Two of a small quadcopter's four rotors turn clockwise from above, and this part is their blades and hub: 120,000 a year. Measured upward from the bearing's top face, the 2 mm shaft ends at 9.1 mm and has an M1 cross thread at 2.8 mm for a 4 mm screw with a 1.8 mm head; the bearing's inner ring is 3 mm across with its shields set back, and needs 0.3 mm of end play. Each rotor must lift 0.34 N at 6,200 rpm and 0.51 N at 7,600 rpm on at most 5.5 mN m; neighbouring shafts stand 131 mm away, a guard's spokes rise to 2.4 mm at radius 57, the whole must stay below 20 mm, and users will fly it into furniture.

Lift on little torque calls for a large, slow rotor. At 115 mm across, two neighbours still pass with 16 mm between their discs. Polypropylene is light and bends in a knock where a stiffer plastic would crack, and moulding repeats the twisted blades exactly.

- **Blades:** two, pitched at about 17 degrees at radius 12 mm and 13 degrees near the tip, because the tip moves faster. The chord narrows from about 16 to 10 mm, and thickness from 1.6 to 1.2 mm. Tips are rounded.
- **Height:** the blades' lowest edge is 7 mm above the bearing in flight, clear of the guard's spokes.
- **Hub:** about 4.2 mm across with a 2.04 mm bore. Its foot narrows to 3.4 mm, so it can touch only the inner ring.
- **Fixing:** a cross hole with a flat for the screw's head carries the torque. A dimple in the top thins the solid plastic over the shaft.

The part in CadQuery (millimetres):

```python
"""Propeller CW. The bearing's top face lies at z = 44 (TOWER_TOP)."""

import cadquery as cq

TOWER_TOP = 44
SHAFT_L = 29
SHAFT_Z = 24.1
RACE_D = 3.0
END_PLAY = 0.3
ROTOR_D = 115
BLADE = [(0, 4.6, 55.6, -4.6, 55.6, 0.4, 2.0), (4, 5.9, 56, -4.8, 54.5, 0.7, 1.8), (12, 6, 56.1, -9.8, 51.4, 1.2, 1.6), (58, 5.3, 56.1, -4.2, 53.9, 0.7, 1.2)]
BLADE_EDGE, TIP_R, TIP_RAKE = 0.8, 3.0, 2.0
HUB_D, HUB_TOP, HUB_BORE, DIMPLE_D = 4.2, 57, 2.04, 1.6
CROSS_Z = 46.8
CROSS_D = 1.0
CROSS_HEAD_D = 1.8
CROSS_SEAT = 1.9


def blade_stations(hand):
    """Both blades from tip to tip: x, the two edges (y, z) from -y to +y, camber, thickness."""
    out = []
    for way, rows in ((-1, BLADE[:0:-1]), (1, BLADE)):
        for r, lead_y, lead_z, trail_y, trail_z, camber, thick in rows:
            out.append((way * r, *sorted([(way * hand * lead_y, lead_z), (way * hand * trail_y, trail_z)]), camber, thick))
    return out


def cross_hole():
    """The cross screw's way through the hub, and the flat for its head."""
    hole = cq.Workplane("XZ", origin=(0, 0, CROSS_Z)).circle(CROSS_D / 2 + 0.03).extrude(HUB_D, both=True)
    head = cq.Workplane("XZ", origin=(0, CROSS_SEAT, CROSS_Z)).circle(CROSS_HEAD_D / 2 + 0.15).extrude(-HUB_D)
    return hole.union(head)


def propeller(hand):
    tip, foot = ROTOR_D / 2, TOWER_TOP + END_PLAY
    lead, trail = BLADE[-1][1] + 0.4, BLADE[-1][3] - 0.3

    sections = []
    for x, (y0, z0), (y1, z1), camber, thick in blade_stations(hand):
        y, z, edge = (y0 + y1) / 2, (z0 + z1) / 2 + camber, BLADE_EDGE / 2
        sections.append(
            cq.Workplane("YZ", origin=(x, 0, 0))
            .moveTo(y0, z0 - edge)
            .threePointArc((y, z - thick / 2), (y1, z1 - edge))
            .lineTo(y1, z1 + edge)
            .threePointArc((y, z + thick / 2), (y0, z0 + edge))
            .close()
            .val()
        )
    blades = cq.Workplane(obj=cq.Solid.makeLoft(sections, True))

    # raked tips with round corners
    end = [(tip - 9, trail - 9), (tip, trail), (tip - TIP_RAKE, lead), (tip - 9, lead + 1), (0, 2 * lead + 4)]
    plan = (
        cq.Workplane("XY", origin=(0, 0, foot))
        .polyline([(way * x, way * hand * y) for way in (1, -1) for x, y in end])
        .close()
        .extrude(HUB_TOP + 1 - foot)
        .edges("|Z")
        .filter(lambda e: abs(e.Center().x) > tip - TIP_RAKE - 0.1)
        .fillet(TIP_R)
    )

    bore, shaft_top = HUB_BORE / 2, SHAFT_Z + SHAFT_L + 0.3
    hub = (
        cq.Workplane("XZ")
        .polyline([
            (bore + 0.15, foot), (RACE_D / 2 + 0.2, foot), (HUB_D / 2 - 0.05, foot + 0.5), (HUB_D / 2 + 0.06, HUB_TOP - 1), (0, HUB_TOP - 1),
            (0, shaft_top), (bore, shaft_top), (bore, foot + 0.15),
        ])
        .close()
        .revolve(360, (0, 0), (0, 1))
    )
    dimple = cq.Workplane("XY", origin=(0, 0, HUB_TOP)).circle(DIMPLE_D / 2).extrude(-2.4)

    return blades.intersect(plan).union(hub).cut(dimple).cut(cross_hole())


result = propeller(-1)
```
